This link joins a welding robot's shoulder and elbow, whose axes are 840 mm apart. y runs sideways from the robot's centre plane.

- Shoulder gearbox output: 160 mm across, face at y 74, 12 M12 threads on 126, 6 mm dowel; peak 3,000 N m. Its fixed case, 186 mm across, reaches y 68, and the housing round that y 58.
- Elbow gearbox output: 130 mm, face at y 54, 12 M10 on 104, 6 mm dowel; peak 1,500 N m. Its case, 152 mm across, reaches y 48.
- The elbow's moving bosses reach y 76. Its buffers, at radius 107 and y 62, strike this link on the line to the shoulder and 45° ahead of it.
- An M8 buffer faces forward, 156 mm above the shoulder axis at y 60. Behind, a buffer on the shoulder's housing strikes this link's rear face, 231 mm above the axis at y 126.
- Both gearboxes are greased through this link, inside an O-ring of 80 mm bore in each output's face.
- At zero, a 6 mm gauge pin enters this link and the shoulder's housing at y 51, and another this link and the elbow, 120 mm below the elbow axis.
- A 20 mm cable with 42 mm plugs enters and leaves on the two axes, from the far side, and is clamped in between.
- Too long for the maker's mill; a larger table takes light cuts.
- 300 yearly.

Stiffness matters more than strength here, so the link is a closed box in ductile iron. Sand casting forms it over a long core without hard tooling. The box runs from y 88, 12 mm clear of the elbow's bosses, to y 178, and tapers from 175 to 140 mm wide. With 8 mm walls, 3,000 N m stresses it to about 20 MPa at the lower slot.

Four windows in the far side hold the core and later give access. The round ones, 152 and 128 mm, clear the screw heads on both circles, which span 144 and 120 mm. Two slots lie between them, and the lower one gives access to the cable clamp.

The hubs reach inward to the two gearbox faces, with webs of 26 and 30 mm under the screws. Lugs cast on the near side take the buffers, save the one behind, which meets the box's rear wall. Window rims stand 3 mm proud, so the light cuts touch only hubs, rims, pads and lugs.

The model, in build123d:

```python
"""Lower arm, upright. The origin lies on the shoulder axis in the robot's centre plane, z runs to the elbow and -x is forward. Axes and reducers 2 and 3 are the shoulder's and the elbow's."""

import math
from functools import cache
from typing import NamedTuple
from build123d import *

SHOULDER_X, SHOULDER_Z = -230, 425  # axis 2 from the robot's base, not from this link's origin
ARM_LENGTH = 840
DRAFT = 1
STOCK = 3
LEAD = 0.5
EASY_FIT = 0.08  # a milled seat that centres no gear is this much wider than its reducer
RAMP_WIDTH, RAMP_ANGLE = 1.2, 30  # lead-in of a bore that an O-ring enters
MAIN_DOWEL, SMALL_DOWEL = (6, 16), (4, 10)  # one clocks each link on the next
SLOT_PLAY, SLOT_FLOAT = 0.02, 1  # beside a close pilot a dowel enters a radial slot, this much wider and longer, so that the two don't fight
MASTER_PIN = 6
PORT = 10  # thread of the grease ports
PITCH = {2.5: 0.45, 3: 0.5, 4: 0.7, 5: 0.8, 6: 1, 8: 1.25, 10: 1.5, 12: 1.75, 16: 2}
CLEAR = {2.5: 2.9, 3: 3.4, 4: 4.5, 5: 5.5, 6: 6.6, 8: 9, 10: 11, 12: 13.5, 16: 18}
UP = (0, 0, 1)
NEAR = (0, -1, 0)
FAR = (0, 1, 0)
FRONT = (-1, 0, 0)
REAR = (1, 0, 0)


class Reducer(NamedTuple):
    """Heights count from the flange's seat toward the output."""
    od: float
    flange: float
    circle: float
    count: int
    screw: float
    body: float
    depth: float
    top: float
    out_d: float
    out: float
    out_circle: float
    out_count: int
    out_screw: float
    out_thread: float
    bore: float
    ratio: float


class Holes(NamedTuple):
    """A pattern on a face whose normal points out of the metal. kind: plain, reamed, slot (for a dowel), tapped or blind (tapped); sunk: a counterbore's diameter and depth."""
    face: Plane
    spots: list
    d: float
    depth: float
    kind: str = "plain"
    sunk: tuple = None


class Seat(NamedTuple):
    """A stepped bore: (diameter, depth from the face) for each step; sealed: the diameter that an O-ring enters."""
    face: Plane
    steps: list
    sealed: float = None


def facing(way, x=0, y=0, z=0):
    return Plane((x, y, z), (0, 1, 0) if way[0] else (1, 0, 0), way)


def ring(circle, count, start=0):
    return [(circle / 2 * math.cos(a), circle / 2 * math.sin(a)) for a in (math.radians(start + 360 * k / count) for k in range(count))]


def grid(across, along):
    return [(i * across / 2, j * along / 2) for i, j in ((1, 1), (-1, 1), (-1, -1), (1, -1))]


def radial(axis, d, angle):
    """The plane that touches a cylinder about a face's normal, looking outward."""
    return Plane(axis.location * Rot(0, 0, angle) * Plane((d / 2, 0, 0), UP, REAR).location)


def greaseway(face, depth, d=PORT):
    """The thread of a grease nipple or plug, and the drilling behind it."""
    return Holes(face, [(0, 0)], d, d + 2, "blind"), Holes(face, [(0, 0)], d - PITCH[d], depth)


def dowel_hole(face, circle, angle=0, dowel=SMALL_DOWEL):
    return Holes(face, ring(circle, 1, angle), dowel[0], dowel[1] / 2 + 0.5, "reamed")


def output_dowel(r, face, side=-1):
    """Between two screws of a reducer's output: in the link's face, or with side 1 in the output's own."""
    return dowel_hole(face, TOOL_DOWEL_CIRCLE if r is FLANGE_REDUCER else r.out_circle, side * 540 / r.out_count, MAIN_DOWEL if r.out_screw > 6 else SMALL_DOWEL)


def slotted(holes):
    return holes._replace(kind="slot")


MAIN_REDUCER = Reducer(221, 24, 204, 16, 10, 186, 28, 46, 160, 52, 126, 12, 12, 22, 42, 145)
ELBOW_REDUCER = Reducer(183, 20, 168, 16, 8, 152, 24, 40, 130, 46, 104, 12, 10, 18, 42, 141)
FLANGE_REDUCER = Reducer(80, 8, 71, 12, 4, 56, 20, 28, 44, 34, 17, 6, 4, 9, 15, 80)
TOOL_DOWEL_CIRCLE = 35
PEDESTAL_TOP = 155
OUTPUT_1_Z = PEDESTAL_TOP + MAIN_REDUCER.out
PILOT_DEPTH = 4
CHEEK_D = 270
CASE_2_Y = 22
HUB_WEB = 25
HUB_HOLES = Holes(facing(UP, z=OUTPUT_1_Z + HUB_WEB), ring(MAIN_REDUCER.out_circle, MAIN_REDUCER.out_count), CLEAR[12], HUB_WEB)
CHEEK_MARK = Holes(facing(UP, SHOULDER_X, 51, SHOULDER_Z + CHEEK_D / 2), [(0, 0)], MASTER_PIN, 10, "reamed")
ARM_NEAR, ARM_FAR, ARM_WALL, ARM_EDGE = 88, 178, 8, 14  # thickness
ARM_MIDDLE, ARM_PAD_Y = (ARM_NEAR + ARM_FAR) / 2, ARM_FAR + 3
ARM_ROOT_D, ARM_TIP_D, ARM_WIDTHS, ARM_BLEND = 226, 170, (175, 140), 90
CASE_3_Y = 8
OUTPUT_2_Y, OUTPUT_3_Y = CASE_2_Y + MAIN_REDUCER.out, CASE_3_Y + ELBOW_REDUCER.out
ROOT_WEB, TIP_WEB, ROOT_BOSS, TIP_BOSS, SKIRT_Y = 26, 30, 214, 156, 61
ROOT_WINDOW, TIP_WINDOW, COVER_LAP = 152, 128, 14
SLOT_WINDOW, SLOT_ZS = (150, 56), (290, 560)
SLOT_SPOTS = grid(SLOT_WINDOW[1] + COVER_LAP, SLOT_WINDOW[0] - SLOT_WINDOW[1])
BUFFER_LUG = ((-20, 8), (44, 92), (140, 172))
BUFFER_Y = 60
BUFFER_Z = 156
BUFFER_PAD, BUFFER_PAD_Y = (84, 150, 10, -4, 175), ARM_NEAR + 2 * ARM_WALL  # doubles the wall behind the lug
ARM_FLAT = 111  # a datum flat under the root, where the gate was
ROOT_LUG, TIP_LUG = ((44, 66), (76, 96), (136, 160)), ((-17, 17), (50, 92), (712, 768))
TIP_POST, TIP_POST_R, TIP_POST_ANGLE = 22, 110, 45  # the round lug ahead of axis 3 is its forward stop, and TIP_LUG its rear stop
FRONT_PAD = ((394, 486), 48, 3)  # on the arm's front face: from and to, width, height
CLIP_PAD, CLIP_PAD_Y = (50, 66, 8, 0, 312), ARM_NEAR + 18  # milled and left bare, for the harness's clip and the earth screw
CLIP = (2.3, 12, 18)  # the clip's band with its lining, width, and from the cable to the screw
ROOT_SEAT = Seat(facing(NEAR, y=SKIRT_Y), [(MAIN_REDUCER.body + 6, OUTPUT_2_Y - PILOT_DEPTH - SKIRT_Y), (MAIN_REDUCER.out_d + EASY_FIT, OUTPUT_2_Y - SKIRT_Y)])
TIP_SEAT = Seat(facing(NEAR, 0, OUTPUT_3_Y - PILOT_DEPTH, ARM_LENGTH), [(ELBOW_REDUCER.out_d + EASY_FIT, PILOT_DEPTH)])
ROOT_HOLES = Holes(facing(FAR, y=OUTPUT_2_Y + ROOT_WEB), HUB_HOLES.spots, CLEAR[12], ROOT_WEB)
TIP_HOLES = Holes(facing(FAR, 0, OUTPUT_3_Y + TIP_WEB, ARM_LENGTH), ring(ELBOW_REDUCER.out_circle, ELBOW_REDUCER.out_count), CLEAR[10], TIP_WEB)
ROOT_THREADS = Holes(facing(FAR, y=ARM_PAD_Y), ring(ROOT_WINDOW + COVER_LAP, 6), 5, 8, "blind")
TIP_THREADS = Holes(facing(FAR, 0, ARM_PAD_Y, ARM_LENGTH), ring(TIP_WINDOW + COVER_LAP, 6), 5, 8, "blind")
SLOT_THREADS = [Holes(facing(FAR, 0, ARM_PAD_Y, z), SLOT_SPOTS, 5, 8, "blind") for z in SLOT_ZS]
HUB_DISH, DISH_DEPTHS, INLET_DEPTH = 76, (5, 13), 8  # the hubs' webs are dished inside, and deeper toward the reducer
ROOT_CLAMPS, TIP_CLAMPS = (Holes(holes.face.offset(-DISH_DEPTHS[0]), grid(26, 26), 8, holes.depth - sum(DISH_DEPTHS), "tapped") for holes in (ROOT_HOLES, TIP_HOLES))  # for the machine's studs, then plugged
ARM_INLETS = [greaseway(radial(holes.face.offset(INLET_DEPTH - holes.depth), boss, angle), boss / 2 - 30)  # from outside, between two screws, to the output's side of reducers 2 and 3
              for holes, boss, angle in ((ROOT_HOLES, ROOT_BOSS, 165), (TIP_HOLES, TIP_BOSS, 15))]
ARM_DOWELS = [slotted(output_dowel(MAIN_REDUCER, facing(NEAR, y=OUTPUT_2_Y))), slotted(output_dowel(ELBOW_REDUCER, facing(NEAR, 0, OUTPUT_3_Y, ARM_LENGTH)))]
ARM_EARTH = Holes(facing(FAR, -17, CLIP_PAD_Y, 292), [(0, 0)], 5, 10, "blind")
CLIP_THREAD = ARM_EARTH._replace(face=facing(FAR, CLIP[2], CLIP_PAD_Y, 330))
MARK_3_R = 120
ARM_MARKS = [Holes(facing(UP, 0, CHEEK_MARK.face.origin.Y, BUFFER_LUG[2][1]), [(0, 0)], MASTER_PIN, BUFFER_LUG[2][1] - CHEEK_D / 2, "reamed"),
             Holes(facing(NEAR, 0, TIP_LUG[1][0], ARM_LENGTH - MARK_3_R), [(0, 0)], MASTER_PIN, 10, "reamed")]
BUFFER_THREAD = Holes(facing(FRONT, BUFFER_LUG[0][0], BUFFER_Y, BUFFER_Z), [(0, 0)], 8, 14, "blind")


def chamfered(section):
    """A section's corners as (diameter, height), with its chamfers cut."""
    points = []
    for k, (d, z, *size) in enumerate(section):
        for d2, z2, *_ in (section[k - 1], section[(k + 1) % len(section)]) if size else ():
            part = size[0] / math.hypot((d2 - d) / 2, z2 - z)
            points.append((d + (d2 - d) * part, z + (z2 - z) * part))
        if not size:
            points.append((d, z))
    return points


def turned(section, at=Plane.XY, radius=0, mode=Mode.ADD):
    with BuildSketch(Plane(at.origin, at.x_dir, -at.y_dir)) as half:
        outline = Wire.make_polygon([(d / 2, z) for d, z in chamfered(section)])
        add(Face(outline))
        if radius:
            fillet([v for v in half.vertices() if v.X > 0], radius)
    revolve(half.sketch, Axis(at.origin, at.z_dir), mode=mode)


def block(xs, ys, zs, radius=0, mode=Mode.ADD):
    box = Solid.make_box(xs[1] - xs[0], ys[1] - ys[0], zs[1] - zs[0], Plane((xs[0], ys[0], zs[0])))
    add(box.fillet(radius, box.edges()) if radius else box, mode=mode)


def rounded(width, height, radius, x=0, y=0):
    with BuildSketch() as sketch:
        with Locations((x, y)):
            RectangleRounded(width, height, radius)
    return sketch.sketch


def disc(d, x=0, y=0):
    return Face(Wire.make_circle(d / 2, Plane((x, y, 0))))


def polygon(points, radius=0):
    with BuildSketch() as sketch:
        add(Face(Wire.make_polygon(points)))
        if radius:
            fillet(sketch.vertices(), radius)
    return sketch.sketch


def raised(sketch, face, height, edge=0, draft=DRAFT, mode=Mode.ADD):
    """A sketch drawn up from a face with draft, its top edges rounded."""
    flat = sketch.faces()[0]
    flat = flat if flat.normal_at().Z > 0 else -flat
    solid = Solid.extrude_taper(flat, (0, 0, height), draft) if draft else Solid.extrude(flat, (0, 0, height))
    if edge:
        solid = solid.fillet(edge, solid.edges().group_by(Axis.Z)[-1])
    add(solid.moved(face.location), mode=mode)


def pitch_of(holes):
    return PITCH.get(holes.d, 1.5)


def slot_plan(holes):
    """A dowel's slot on its face: it points at the axis."""
    (x, y), = holes.spots
    with BuildSketch() as plan:
        with Locations((x, y)):
            SlotOverall(holes.d + SLOT_FLOAT, holes.d + SLOT_PLAY, rotation=math.degrees(math.atan2(y, x)))
    return plan.sketch


def drill(*patterns):
    """Threads are drawn at their major diameter; under a blind one the tap drill runs on for three pitches."""
    for holes in patterns:
        if holes.kind == "slot":
            raised(slot_plan(holes), holes.face.offset(-holes.depth), holes.depth, draft=0, mode=Mode.SUBTRACT)
            continue
        steps = [holes.sunk] if holes.sunk else []
        steps.append((holes.d, holes.depth))
        if holes.kind == "blind":
            steps.append((round(holes.d - pitch_of(holes), 1), holes.depth + 3 * pitch_of(holes)))
        for d, depth in steps:
            add([Solid.make_cylinder(d / 2, depth, Plane((x, y, -depth))).moved(holes.face.location) for x, y in holes.spots], mode=Mode.SUBTRACT)


def lead_ins(seat):
    """For each step: its diameter, where it starts and ends, and the width of its chamfer, which needs a ledge for the tool."""
    before = [(math.inf, 0), *seat.steps]
    return [(d, top, depth, RAMP_WIDTH if d == seat.sealed else LEAD if wider - d >= 12 else 0) for (wider, top), (d, depth) in zip(before, seat.steps)]


def bore(*seats):
    for seat in seats:
        section = [(0, 0)]
        for d, top, depth, lead in lead_ins(seat):
            length = lead / math.tan(math.radians(RAMP_ANGLE)) if d == seat.sealed else lead
            section += [(d + 2 * lead, -top), (d, -top - length), (d, -depth)] if lead else [(d, -top), (d, -depth)]
        turned(section + [(0, -seat.steps[-1][1])], seat.face, mode=Mode.SUBTRACT)


def cored(seat, stock, skip=0):
    """The room that the core leaves for a seat: smaller by the stock, and open through the stock on its face."""
    section = [(0, stock + 1)]
    for d, top, depth, _ in lead_ins(seat)[: len(seat.steps) - skip]:
        section += [(d - 2 * stock, stock - top + (top == 0)), (d - 2 * stock, stock - depth)]
    turned(section + [(0, section[-1][1])], seat.face, mode=Mode.SUBTRACT)


def arm_outline(inset=0, up=1):
    """The lower arm from the side: two hubs and the tapering beam between them."""
    root, tip = (w / 2 - inset for w in ARM_WIDTHS)
    with BuildSketch() as outline:
        add(polygon([(-root, 0), (root, 0), (tip, up * ARM_LENGTH), (-tip, up * ARM_LENGTH)][::up]))
        Circle(ARM_ROOT_D / 2 - inset)
        with Locations((0, up * ARM_LENGTH)):
            Circle(ARM_TIP_D / 2 - inset)
        fillet(outline.vertices().filter_by(lambda v: 10 < up * v.Y < ARM_LENGTH - 10), ARM_BLEND + inset)
    return outline.sketch


def front_pad(up):
    zs, _, height = FRONT_PAD
    low, high = (((ARM_WIDTHS[0] + (ARM_WIDTHS[1] - ARM_WIDTHS[0]) * z / ARM_LENGTH) / -2, up * z) for z in zs)
    return polygon([(x + out, z) for (x, z), out in ((low, 4), (high, 4), (high, -height), (low, -height))][::up], 2)


def slot_outline(grow=0, y=0):
    with BuildSketch() as slot:
        with Locations((0, y)):
            SlotOverall(SLOT_WINDOW[0] + 2 * grow, SLOT_WINDOW[1] + 2 * grow, rotation=90)
    return slot.sketch


def arm_windows(grow=0):
    """Openings in the far side, drawn on a face that looks that way."""
    return [disc(ROOT_WINDOW + 2 * grow), disc(TIP_WINDOW + 2 * grow, 0, -ARM_LENGTH), *(slot_outline(grow, -z) for z in SLOT_ZS)]


@cache
def arm_casting(stock=0):
    half = ARM_FAR - ARM_MIDDLE
    with BuildPart() as arm:
        for way, up in ((NEAR, 1), (FAR, -1)):
            raised(arm_outline(0, up), facing(way, y=ARM_MIDDLE), half, ARM_EDGE)
            raised(front_pad(up), facing(way, y=ARM_MIDDLE), FRONT_PAD[1] / 2, edge=1.5)
        raised(disc(ROOT_BOSS), facing(NEAR, y=ARM_NEAR + 12), ARM_NEAR + 12 - SKIRT_Y + stock)
        raised(disc(TIP_BOSS, 0, ARM_LENGTH), facing(NEAR, y=ARM_NEAR + 12), ARM_NEAR + 12 - OUTPUT_3_Y + PILOT_DEPTH + stock)
        for pad in arm_windows(COVER_LAP + 1):
            raised(pad, facing(FAR, y=ARM_FAR - 10), ARM_PAD_Y - ARM_FAR + 10 + stock)
        for xs, ys, zs in (BUFFER_LUG, ROOT_LUG, TIP_LUG):
            raised(rounded(xs[1] - xs[0], zs[1] - zs[0], 3, sum(xs) / 2, sum(zs) / 2), facing(NEAR, y=ys[1]), ys[1] - ys[0], edge=2)
        with BuildSketch(mode=Mode.PRIVATE) as post:
            SlotCenterPoint((0, -TIP_BOSS / 2 - 8), (0, -TIP_POST_R), TIP_POST)
        raised(post.sketch.rotate(Axis.Z, -TIP_POST_ANGLE), facing(NEAR, 0, ARM_NEAR + ARM_EDGE, ARM_LENGTH), ARM_NEAR + ARM_EDGE - TIP_LUG[1][0], edge=2)
        with BuildPart(mode=Mode.SUBTRACT):
            for way, up in ((NEAR, 1), (FAR, -1)):
                raised(arm_outline(ARM_WALL, up), facing(way, y=ARM_MIDDLE), half - ARM_WALL, ARM_EDGE - ARM_WALL)
            for rim in arm_windows(COVER_LAP):
                raised(rim, facing(FAR, y=ARM_PAD_Y - 15), 20, draft=0, mode=Mode.SUBTRACT)
            raised(disc(ROOT_BOSS - 20), facing(NEAR, y=OUTPUT_2_Y + ROOT_WEB), 20, draft=0, mode=Mode.SUBTRACT)
            raised(rounded(*BUFFER_PAD), facing(NEAR, y=BUFFER_PAD_Y), 12, draft=0, mode=Mode.SUBTRACT)
        raised(rounded(*CLIP_PAD), facing(NEAR, y=CLIP_PAD_Y + stock), CLIP_PAD_Y + stock - ARM_NEAR - 4, draft=0)
        raised(disc(ROOT_WINDOW - 4), ROOT_HOLES.face.offset(-1), 1 + stock, draft=0)
        raised(disc(TIP_WINDOW - 4), TIP_HOLES.face.offset(stock), 20, draft=0, mode=Mode.SUBTRACT)
        cored(ROOT_SEAT, STOCK)
        for web in (ROOT_CLAMPS, TIP_CLAMPS):
            for floor, far, mouth in ((0, 14, HUB_DISH + 6), (-web.depth, -web.depth - 20, HUB_DISH)):
                turned([(0, floor), (HUB_DISH - 10, floor), (mouth, far), (0, far)], web.face, mode=Mode.SUBTRACT)
        for window in arm_windows():
            raised(window, facing(FAR, y=ARM_MIDDLE), 2 * half, draft=0, mode=Mode.SUBTRACT)
    return arm.part


with BuildPart() as arm:
    add(arm_casting())
    block((-40, 40), (ARM_NEAR, ARM_FAR), (-ARM_ROOT_D, -ARM_FLAT), mode=Mode.SUBTRACT)
    bore(ROOT_SEAT, TIP_SEAT)
    drill(ROOT_HOLES, TIP_HOLES, ROOT_THREADS, TIP_THREADS, *SLOT_THREADS, BUFFER_THREAD, ARM_EARTH, CLIP_THREAD, ROOT_CLAMPS, TIP_CLAMPS)
    drill(*ARM_INLETS[0], *ARM_INLETS[1], *ARM_DOWELS, *ARM_MARKS)

result = arm.part
```
